This is the last countershaft in the gearbox of a robot's main axis: it takes torque from a keyed wheel and drives the output gear, at up to 148 rpm in oil, with 103 N m rated and 222 N m at peak, in both directions. Measured from the inner face of the lower bearing, the output gear (130 teeth, module 2, 20°, 147 mm away) spans 6 to 34 mm, the wheel's 26 mm bore with its 8 mm keyway spans 37 to 59 mm, and the upper bearing begins at 59 mm; both are cylindrical roller bearings of 25 mm bore, 15 mm wide. We need 1,500 a year, and the mesh must keep 0.08 mm of backlash, because the flanks are not ground after hardening.

A centre distance of 147 mm at module 2 leaves 17 teeth for the pinion, so I cut it in one with the shaft: its root is 29 mm, too small for a bore and key. The teeth run from 5 to 35 mm and overlap the output gear by 1 mm at each end. Beside them the shaft is 28.5 mm, just under the root, so the hob runs out freely.

Peak torque puts 222 / 0.017 = 13.1 kN on the teeth, which calls for case-hardened 16MnCr5. Journals and wheel seat are ground afterwards. The wheel seat is 26.03 mm, a press fit, with a key seat 4 mm deep. The press fit puts the seat's surface 13.015 mm from the axis, so a cut from the nominal 13 mm would leave a skin 0.015 mm thick and 1.2 mm wide over the slot. The cut therefore starts 14 mm from the axis, and its floor lies 9 mm from it. Torsion there is 64 MPa before the notch of the key seat. The seat is larger than the 25 mm journal, so the wheel passes over the journal without scoring it and comes to rest on the 28.5 mm shoulder. The upper bearing then seats against the wheel.

CAD program (CadQuery, mm):

```python
"""Slow shaft. z runs from the lower bearing to the upper; the lower bearing's inner face, the brief's datum, is at z = 17."""

import math
import cadquery as cq

LEAD_IN = 0.5
PRESS = 0.03
JOURNAL_PRESS = 0.01
KEYS = {3: (3, 1.8), 4: (4, 2.5), 5: (5, 3), 8: (7, 4)}  # DIN 6885 by width: height, depth in the shaft
BEARINGS = {  # bore, outside, width, grams, kind
    "NJ205": (25, 52, 15, 140, "cylindrical roller bearing"),
}
MODULE, PINION, PLAY = 2, 17, 0.08
PRESSURE_ANGLE = 20


def polar(r, angle):
    return r * math.cos(math.radians(angle)), r * math.sin(math.radians(angle))


COUNTER_LOW_Z, COUNTER_HIGH_Z = 17, 76  # the countershafts' shoulders
SLOW_TEETH = (22, 52)
SLOW_SEAT = (26, 54, COUNTER_HIGH_Z)
SLOW_KEY = (8, 18)


def gap_half_angle(module, count, thinning, r):
    """Half the angle of the gap between two involute teeth, at radius r."""
    alpha = math.radians(PRESSURE_ANGLE)
    local = math.acos(min(module * count / 2 * math.cos(alpha) / r, 1))
    tooth = (math.pi / 2 - thinning / module) / count + math.tan(alpha) - alpha - math.tan(local) + local
    return math.degrees(math.pi / count - tooth)


def pinion_teeth(m, count, thinning, start, end):
    """Involute teeth round z, with a tooth on +x."""
    root, top = m * (count / 2 - 1.25), m * (count + 2) / 2 - 0.01
    foot = max(root, m * count / 2 * math.cos(math.radians(PRESSURE_ANGLE)))
    radii, pitch = (root, foot, 0.55 * foot + 0.45 * top, top), 360 / count

    def flank(gap, side):
        return [polar(r, (gap + 0.5) * pitch + side * gap_half_angle(m, count, thinning, r)) for r in radii]

    outline = cq.Workplane("XY", origin=(0, 0, start)).moveTo(*flank(0, -1)[3])
    for gap in range(count):
        falling, rising = flank(gap, -1), flank(gap, 1)
        outline = (
            outline.threePointArc(falling[2], falling[1])
            .lineTo(*falling[0])
            .lineTo(*rising[0])
            .lineTo(*rising[1])
            .threePointArc(rising[2], rising[3])
            .threePointArc(polar(top, (gap + 1) * pitch), flank(gap + 1, -1)[3])
        )
    return outline.close().extrude(end - start)


def keyseat(seat_size, key):
    """A DIN 6885 seat on +x, in the middle of a wheel's seat (diameter, from, to)."""
    (d, start, end), (width, length) = seat_size, key
    return (
        cq.Workplane("YZ", origin=(d / 2 + 1, 0, (start + end) / 2))  # starts 1 mm outside the nominal seat, clear of its press fit
        .slot2D(length, width, 90)
        .extrude(-(KEYS[width][1] + 1))
    )


def make_slow_shaft():
    d, start, end = SLOW_SEAT
    bore, _, width, *_ = BEARINGS["NJ205"]
    journal = bore + JOURNAL_PRESS
    shaft = (
        cq.Workplane("XY", origin=(0, 0, COUNTER_LOW_Z - width))
        .circle(journal / 2)
        .extrude(width)
        .faces(">Z")
        .workplane()
        .circle(28.5 / 2)
        .extrude(start - COUNTER_LOW_Z)
        .faces(">Z")
        .workplane()
        .circle((d + PRESS) / 2)
        .extrude(end - start)
        .faces(">Z")
        .workplane()
        .circle(journal / 2)
        .extrude(width)
        .faces("<Z or >Z")
        .edges()
        .chamfer(LEAD_IN)
    )
    return shaft.union(pinion_teeth(MODULE, PINION, PLAY / 2, *SLOW_TEETH)).cut(keyseat(SLOW_SEAT, SLOW_KEY))


result = make_slow_shaft()
```
